- The outer end of a brake magnet's push rod, where the brake arm's bolt presses. Datum: the rod's shoulder, z outwards.
- Rod: 15.96 mm up to the shoulder, whose outer edge has a 0.5 mm chamfer, then a tip of 11.96 x 15 mm with a neck, 10 mm across and 5 wide, centred at z = 10.
- The arm's bolt meets it on the axis at z = 25.
- The magnet's cap is at z = -5 at rest; the rod moves 3 mm outwards.
- Load: 2,100 N on the axis, towards the magnet.
- Fitters must see it move: a bright round face, 60 mm or more across.
- It must come off for a change of the rod's seal.
- Indoors, with lining dust. 6,000 a year.

Two jobs meet here: a solid path for 2,100 N and a large face to watch. I turn both from one piece of C45 bar and plate it bright.

The load runs down a 20 mm hub. Its socket is 17 mm deep, so 8 mm of solid steel lies under the arm's bolt. The rod's tip ends 2 mm short of the socket's floor, and the hub therefore seats on the shoulder. Between the chamfers they touch on 43 mm², which gives 49 MPa.

The face is 69 mm across and only 2.5 mm thick, because its rim carries nothing. A 43 mm step, 2 mm thick, backs it up, and a 1 mm fillet joins hub and step.

One M4 set screw at z = 10 enters the rod's neck. It keeps the disc on but takes no thrust, and it can be reached from the side when the seal is due.

The model, in FreeCAD:

```python
"""Push disc."""

import FreeCAD as App
import Part
from FreeCAD import Vector

EDGE = 0.5
TENON_D = 12
SOCKET_L = 17
DISC_D, DISC_T, STEP_D, STEP_T, HUB_D, HUB_R = 69, 2.5, 43, 2, 20, 1
HUB_L = 20.5
GRUB_Z = 10
DISC_L = HUB_L + STEP_T + DISC_T


def rims(part, diameter, *levels):
    """The circular edges of that diameter at those heights."""
    return [
        e for e in part.Edges
        if isinstance(e.Curve, Part.Circle)
        and abs(2 * e.Curve.Radius - diameter) < 0.01
        and any(abs(e.Curve.Center.z - z) < 0.01 for z in levels)
    ]


hub = Part.makeCylinder(HUB_D / 2, HUB_L)
step = Part.makeCylinder(STEP_D / 2, STEP_T, Vector(0, 0, HUB_L))
plate = Part.makeCylinder(DISC_D / 2, DISC_T, Vector(0, 0, DISC_L - DISC_T))
socket = Part.makeCylinder(TENON_D / 2, SOCKET_L)

disc = hub.fuse(step).fuse(plate).cut(socket)
disc = disc.makeFillet(HUB_R, rims(disc, HUB_D, HUB_L))
disc = disc.makeChamfer(
    EDGE,
    rims(disc, HUB_D, 0) + rims(disc, TENON_D, 0) + rims(disc, STEP_D, HUB_L)
    + rims(disc, DISC_D, DISC_L, DISC_L - DISC_T),
)
grub = Part.makeCylinder(4 / 2, HUB_D, Vector(0, 0, GRUB_Z), Vector(1, 0, 0))

result = disc.cut(grub)
Part.show(result)
```
